- One of two inner members of the welded roof frame that ties an air shower's two side cabinets together and carries the roof sheets.
- Datum: its mid-length and centre line; "out" means away from the doorway.
- It joins two 304 rails, 50 mm square and 1,100 mm apart, flush above and below.
- It lies on a cabinet top with captive M6 nuts at -435, +30 and +435 mm along, 8 mm out. Screws with 18 mm washers go in from above, and the frame must be able to shift 2 mm each way.
- Two roof sheets meet on it with a 2 mm gap, 5 to 7 mm in from the centre line. Their 4.8 mm tapping screws stand 15 mm in and 15 mm out, at -500, 0 and +500 mm along.
- Load: about 7 kg of roof sheet, and up to 300 N sideways from a shoulder against the cabin wall.
- Dry indoor air, 5 to 40 °C.
- 400 a year.

The loads are small, so the joints shape this piece. Square tube, 50 × 50 × 2 mm in 304, matches the rails it is welded to and only needs sawing to 1,100 mm and drilling.

A screw through the full height would have its head under the roof sheet. Instead it clamps the lower wall alone: a 20 mm hole in the upper wall lets the 18 mm washer through, and a 10 mm hole below gives an M6 screw its 2 mm of play each way.

Those access holes must stay dry and covered. On the centre line, a 20 mm hole would lie open under the gap between the roof sheets. At 8 mm out it is wholly under the outer sheet, 3 mm inside its edge. The middle one sits 30 mm off mid-length, because at the middle it would swallow a roof screw's hole.

Six 3.8 mm pilot holes in the upper wall take the roof screws.

CAD program (CadQuery, mm):

```python
"""Top bearer. x runs along it from mid-length, -y is out from the doorway, and z is up from half height."""

import cadquery as cq

DEPTH = 1200
TUBE = 50
TUBE_WALL = 2
KEY_HOLE = 20  # the top frame's screws sit inside its tubes
PILOT = {3.5: 2.8, 4.8: 3.8}
FLOAT = {5: 9, 6: 10}  # where one weldment is screwed to another
TOP_SCREW_YS = (-435, 30, 435)
TOP_SCREW_INSET = 8
ROOF_SCREW_SPAN = 1000
ROOF_SCREW_LAP = 10
TOP_SCREWS = [(y, -TOP_SCREW_INSET) for y in TOP_SCREW_YS]


def tube(length, w, h, wall, r=None):
    """Box section along x."""
    r = r or 2 * wall
    bore = cq.Workplane("XY").box(length, w - 2 * wall, h - 2 * wall).edges("|X").fillet(r - wall)
    return cq.Workplane("XY").box(length, w, h).edges("|X").fillet(r).cut(bore)


mid_plane = cq.Workplane("XY")

bearer = (
    tube(DEPTH - 2 * TUBE, TUBE, TUBE, TUBE_WALL)
    .copyWorkplane(mid_plane)
    .pushPoints(TOP_SCREWS)
    .circle(FLOAT[6] / 2)
    .cutBlind(-TUBE / 2)
    .copyWorkplane(mid_plane)
    .pushPoints(TOP_SCREWS)
    .circle(KEY_HOLE / 2)
    .cutBlind(TUBE / 2)
    .copyWorkplane(mid_plane)
    .rarray(ROOF_SCREW_SPAN / 2, TUBE - 2 * ROOF_SCREW_LAP, 3, 2)
    .circle(PILOT[4.8] / 2)
    .cutBlind(TUBE / 2)
)

result = bearer
```
